Fixed axle for a robot's hub-motor wheel, held at its inner end only. Distances run outward from that end.

- 0 to 37: a clamp that grips two level flats, 14 apart. 38 to 51: a brake body on the same flats.
- 52 to 59: a lip seal for a 17 mm shaft.
- 62 to 72: bearing, bore 17. 95 to 103: bearing, bore 12.
- 78 to 92: stator, bore 20, with a 6 × 6 × 12 key; peak torque 15 N m.
- A 6 mm motor cable runs inside the axle from the inner end to 70. Its sheath ends there, and its 1.6 mm leads must get out beside the stator, between 72 and 78.
- The wheel's load acts at 86: 525 N at rest, three times that over sills.
- Wet floors; 4,000 a year.

The worst section is at the clamp's outer face, where 3 × 525 N acts on a lever of 86 − 37 = 49 mm: 77 N m. There the shaft is 16.9 mm across, cut to 14 by the flats and bored 9 for the cable. That leaves a section modulus of about 374 mm³ and 206 MPa, which C45 steel bears.

It is turned from bar, then milled. The seats step down both ways from a 22.4 mm collar between the inner bearing and the stator, so the collar locates both. The bearing seats are 17.01 and 12.01 for a press fit, and the stator's is 19.97 so that it slides on.

The bore stops at 82. A slot 6 wide and 14 long breaks into it at the collar, opposite the keyway, so the two cuts don't weaken the same side. The steel is blackened, which leaves the fits as turned.

The model, in FreeCAD:

```python
"""Axle. z runs outward along it, from 128 at the inner end; y points up."""

import math
import FreeCAD as App
import Part
from FreeCAD import Vector

SIDES = (1, -1)
AXLE_D, AXLE_FLATS, AXLE_X, FLATS_X, AXLE_BORE, BORE_X = 17, 14, 128, 179, 9, 210
AXLE = [(0, AXLE_X), (8, AXLE_X), (8.47, AXLE_X + 0.5), (8.47, 189), (8.505, 189.5), (8.505, 200), (11.2, 200), (11.2, 206), (9.985, 206), (9.985, 219.5), (9.5, 220), (8, 220), (8, 223),
        (6.005, 223), (6.005, 230.5), (5.5, 231), (0, 231)]
KEY_W, KEY_X, KEY_FLOOR = 6, (207, 219), 6.5  # DIN 6885 A 6 x 6 x 12
LEAD_SLOT = (6, 204, 212)  # where the motor's lead leaves the axle: wide, and the centres of its round ends


def half_section(profile):
    """The face that is revolved about z, from corners (r, z)."""
    points = [Vector(r, 0, z) for r, z in profile]
    return Part.Face(Part.makePolygon(points + points[:1]))


def slot_prism(start, end, wide, low, high):
    """A slot along z with rounded ends, from y = start to y = end."""
    r = wide / 2 - 0.001
    x = wide / 2 - r
    arcs = []
    for u, v, angle in ((-x, low + r, 180), (x, low + r, 270), (x, high - r, 0), (-x, high - r, 90)):
        turns = [math.radians(angle + step) for step in (0, 45, 90)]
        arcs.append([Vector(u + r * math.cos(a), start, v + r * math.sin(a)) for a in turns])
    edges = []
    for arc, following in zip(arcs, arcs[1:] + arcs[:1]):
        edges.append(Part.Arc(*arc).toShape())
        edges.append(Part.makeLine(arc[2], following[0]))
    return Part.Face(Part.Wire(edges)).extrude(Vector(0, end - start, 0))


def key_prism(start, end):
    return slot_prism(-start, -end, KEY_W, *KEY_X)


wide, start, end = LEAD_SLOT
axle = half_section(AXLE).revolve(Vector(0, 0, 0), Vector(0, 0, 1), 360)
for side in SIDES:
    corner = Vector(-AXLE_D, side * AXLE_FLATS - AXLE_FLATS / 2, AXLE_X)
    axle = axle.cut(Part.makeBox(2 * AXLE_D, AXLE_FLATS, FLATS_X - AXLE_X, corner))
axle = axle.cut(Part.makeCylinder(AXLE_BORE / 2, BORE_X - AXLE_X, Vector(0, 0, AXLE_X)))
axle = axle.cut(slot_prism(0, AXLE_D, wide, start - wide / 2, end + wide / 2))
axle = axle.cut(key_prism(KEY_FLOOR, AXLE_D))

result = axle.removeSplitter()
Part.show(result)
```
